This part guides a ball from the floor up to a robot's deck while a soft roller above drives it. Take the roller's axis as datum, with the robot's front ahead.
- Balls: 121 to 127 mm, 80 g, perforated plastic.
- Roller: 50.8 mm diameter, held at 600 rpm, pushing with up to 31 N.
- Floor: 141 mm below the axis. Keep at least 6 mm off it.
- Deck: its top is 31 mm below the axis and its front edge 143.7 mm behind. It is 3 mm thick.
- Side arms: inner faces 203.2 mm apart. Each has three holes for M4 screws on a 152 mm radius, 21, 38 and 55° below the horizontal toward the rear.
- Stars: driven, with soft fingers, above the deck. They take the ball over from the roller at the top of the track.
- The ball must never lose the roller on the way up.
- Two a year, used indoors.

The ball has to stay gripped all the way up the track, so this is an arc about the roller's own axis. A radius of 145 mm leaves 145 − 25.4 = 119.6 mm, which squeezes a 121 mm ball by 1.4 mm and a 127 mm ball by 7.4 mm. The soft roller takes up that difference.

The grip ends just past the top of the arc. There the centre of a 121 mm ball is only 13 mm above the deck, and it leaves the roller about 10 mm higher. To stand on the deck it must reach 60.5 mm, about 38 mm more. At 600 rpm the roller's surface runs at 1.6 m/s and the ball's centre at half that, which lifts it by 0.8² / (2 × 9.81) = 0.033 m, or 33 mm at best. Its spin and the stars have to do the rest and carry it over the edge. Try this on the first ramp with a 121 mm ball.

The shell is 4 mm PETG. Its lower lip is cut off 8.5 mm above the floor, and its top is relieved to meet the deck's edge. Three ribs run across the full width behind the track. They stiffen it and hold M4 inserts in both ends, where the arms bolt on. Sloping strips fill the corners along both sides, and the lip runs out into each arm.

It is printed standing on one side. The layer lines then run with the ball instead of across its path, and the curve needs no support.

The part in FreeCAD (millimetres):

```python
"""Ramp. x runs forward from the deck's rear edge, y to the left from the middle, z up from the floor; the roller's axis lies at x = 419.7, z = 141."""

import FreeCAD as App
import Part
from FreeCAD import Vector
from math import acos, asin, atan2, cos, degrees, hypot, pi, radians, sin

RIGHT = Vector(0, -1, 0)
SIDES = {1: "left", -1: "right"}


def polar(centre, radius, angle):
    return centre[0] + radius * cos(radians(angle)), centre[1] + radius * sin(radians(angle))


def bearing_of(a, b):
    return degrees(atan2(b[1] - a[1], b[0] - a[0]))


GRID = 12.7
PLATE = 6.35  # quarter-inch plate, and prints of that thickness
INSERT_L = {3: 6, 4: 8}  # heat-set inserts, in holes of d + 1
LENGTH, DECK_Y, DECK_T = 34 * GRID, 17 * GRID, 3
DECK_Z = 110  # top of the deck
UNDER = DECK_Z - DECK_T
OPENING_X = 276
INTAKE = (419.7, 141)  # roller axis
INTAKE_Y = 8 * GRID
RAMP_R, RAMP_T, RAMP_LIP, RAMP_LOW = 145, 4, 356.6, 8.5
RAMP_SCREWS = [polar(INTAKE, RAMP_R + 7, angle) for angle in (201, 218, 235)]


def across(points, y):
    """Points (x, z) of a side view, at y."""
    return [Vector(x, y, z) for x, z in points]


def line(*points):
    return Part.LineSegment(*across(points, 0)).toShape()


def arc(*points):
    return Part.Arc(*across(points, 0)).toShape()


def wrap(*circles):
    """The face inside a string laid anticlockwise round circles (x, y, r)."""
    runs = []
    for (x0, y0, r0), (x1, y1, r1) in zip(circles, circles[1:] + circles[:1]):
        heading = atan2(y1 - y0, x1 - x0) + asin((r0 - r1) / hypot(x1 - x0, y1 - y0))
        runs.append((heading, (x0 + r0 * sin(heading), y0 - r0 * cos(heading)), (x1 + r1 * sin(heading), y1 - r1 * cos(heading))))
    edges = []
    for (x, y, r), (come, _, start), (go, end, far) in zip(circles, runs[-1:] + runs[:-1], runs):
        middle = come + ((go - come) % (2 * pi)) / 2
        edges.append(arc(start, (x + r * sin(middle), y - r * cos(middle)), end))
        edges.append(line(end, far))
    return Part.Face(Part.Wire(edges))


def sector(centre, inner, outer, start, end):
    """The face between two radii and two angles."""
    arcs = [[polar(centre, r, a) for a in angles] for r, angles in ((outer, (start, (start + end) / 2, end)), (inner, (end, (start + end) / 2, start)))]
    return Part.Face(Part.Wire([arc(*arcs[0]), line(arcs[0][2], arcs[1][0]),
                                arc(*arcs[1]), line(arcs[1][2], arcs[0][0])]))


def extrude_both(face, amount):
    """A side view's face, extruded to both sides of the middle."""
    return face.translated(Vector(0, -amount, 0)).extrude(Vector(0, 2 * amount, 0))


def block(xs, ys, zs):
    return Part.makeBox(xs[1] - xs[0], ys[1] - ys[0], zs[1] - zs[0], Vector(xs[0], ys[0], zs[0]))


def insert_holes(points, way, size):
    return [Part.makeCylinder((size + 1) / 2, INSERT_L[size] + 3, point, way) for point in points]


def edge_strips(centre, radius, start, end, half):
    """The 45 degree strips along both edges of a curved ball track; their fillets are chamfers."""
    strips = []
    for side in SIDES:
        section = [(radius + 0.5, half), (radius - PLATE, half), (radius - PLATE, half - 1), (radius + 0.5, half - PLATE - 1.5)]
        corners = [Vector(x, side * y, z) for r, y in section for x, z in [polar(centre, r, start)]]
        face = Part.Face(Part.makePolygon(corners + corners[:1]))
        strips.append(face.revolve(Vector(centre[0], 0, centre[1]), RIGHT, end - start))
    return strips


def screw_ribs(centre, middle, screws):
    """Ribs for inserts along the back of a curved ball track."""
    return [wrap((*screw, 5.5), *[(*polar(centre, middle, bearing_of(centre, screw) + spread), 1) for spread in (4, -4)])
            for screw in screws]


top = 180 + degrees(asin((INTAKE[1] - DECK_Z) / RAMP_R))
middle = RAMP_R + RAMP_T / 2
lip = 180 + degrees(acos((INTAKE[0] - RAMP_LIP + RAMP_T / 2) / middle))

ramp = extrude_both(sector(INTAKE, RAMP_R, RAMP_R + RAMP_T, top, lip), INTAKE_Y)
lip_end = across([polar(INTAKE, middle, lip)], INTAKE_Y)[0]
parts = [Part.makeCylinder(RAMP_T / 2 - 0.05, 2 * INTAKE_Y, lip_end, RIGHT)]
parts += [extrude_both(rib, INTAKE_Y) for rib in screw_ribs(INTAKE, middle, RAMP_SCREWS)]
parts += edge_strips(INTAKE, RAMP_R, top + 2, lip - 1, INTAKE_Y)
for side in SIDES:  # the lip runs out into each arm
    ys = sorted((side * (INTAKE_Y - PLATE), side * INTAKE_Y))
    arm = block((RAMP_LIP - 3, RAMP_LIP + PLATE - 1), ys, (RAMP_LOW, RAMP_LOW + RAMP_T))
    corner = Vector(RAMP_LIP + PLATE, side * (INTAKE_Y - PLATE - 0.8), RAMP_LOW - 1)
    parts.append(arm.cut(Part.makeCylinder(PLATE, RAMP_T + 2, corner)))
ramp = ramp.multiFuse(parts).removeSplitter()

ramp = ramp.cut(block((0, LENGTH), (-DECK_Y, DECK_Y), (0, RAMP_LOW)))
ramp = ramp.cut(block((0, OPENING_X + 0.3), (-DECK_Y, DECK_Y), (UNDER - 0.5, DECK_Z + 1)))
for side in SIDES:
    for hole in insert_holes(across(RAMP_SCREWS, side * INTAKE_Y), Vector(0, -side, 0), 4):
        ramp = ramp.cut(hole)

result = ramp.removeSplitter()
Part.show(result)
```
